- Fixed axle for a plastic roller inside a belt, and distance piece for the M8 bolt that runs through it.
- Measured from the inner wall's face, where it butts: two more walls, at 123 to 126 and 146.5 to 151.5, have holes of 12.2 that hold it before the bolt goes in.
- The bolt's head sits outside the last wall. Its 5 kN of tension must reach the inner wall without squeezing the other two.
- The roller's bore is 12.4; it presses at 33 and 116 from the datum, 820 N at each at worst.
- Wet, gritty surroundings.
- 10,000 a year.

The bolt's tension has to pass through this piece alone, so it is 152.5 long and stands 1 proud of the outer wall. The head then stays clear of the frame, even if that comes out a little too wide.

Outside it is 12, for the holes and the roller; the bore of 8.4 clears the bolt. Taken as a beam between the inner wall and the next one, it bends with 21.6 N m. On 129 mm³ that is 168 MPa, and the bolt's 5 kN on 58 mm² adds 87 MPa. The sum of 255 MPa calls for steel such as S355.

Tube is cut and faced on the lathe, with edges broken by 0.3 so that it slides through the holes. Zinc plating keeps rust off the running surface.

CAD program (build123d, mm):

```python
"""Roller sleeve."""

from build123d import *

BODY_X = 57
FRAME_X = 213.5
PLATE_T = 5
SLEEVE_D, SLEEVE_BORE, SLEEVE_EDGE, SLEEVE_PROUD = 12, 8.4, 0.3, 1  # it passes through the outer wall, so the frame's width doesn't matter
INNER_X = BODY_X + PLATE_T
ROLLER_SLEEVE_L = FRAME_X + SLEEVE_PROUD - INNER_X


def turned(profile):
    """A solid of revolution about z from (radius, z) corners."""
    with BuildPart() as solid:
        with BuildSketch(Plane.XZ):
            with BuildLine():
                Polyline(*profile, close=True)
            make_face()
        revolve(axis=Axis.Z)
    return solid.part


outside = SLEEVE_D
bore = SLEEVE_BORE
length = ROLLER_SLEEVE_L
edge = SLEEVE_EDGE

r, b = outside / 2, bore / 2

result = turned([(b + edge, 0), (r - edge, 0), (r, edge), (r, length - edge), (r - edge, length), (b + edge, length), (b, length - edge), (b, edge)])
```
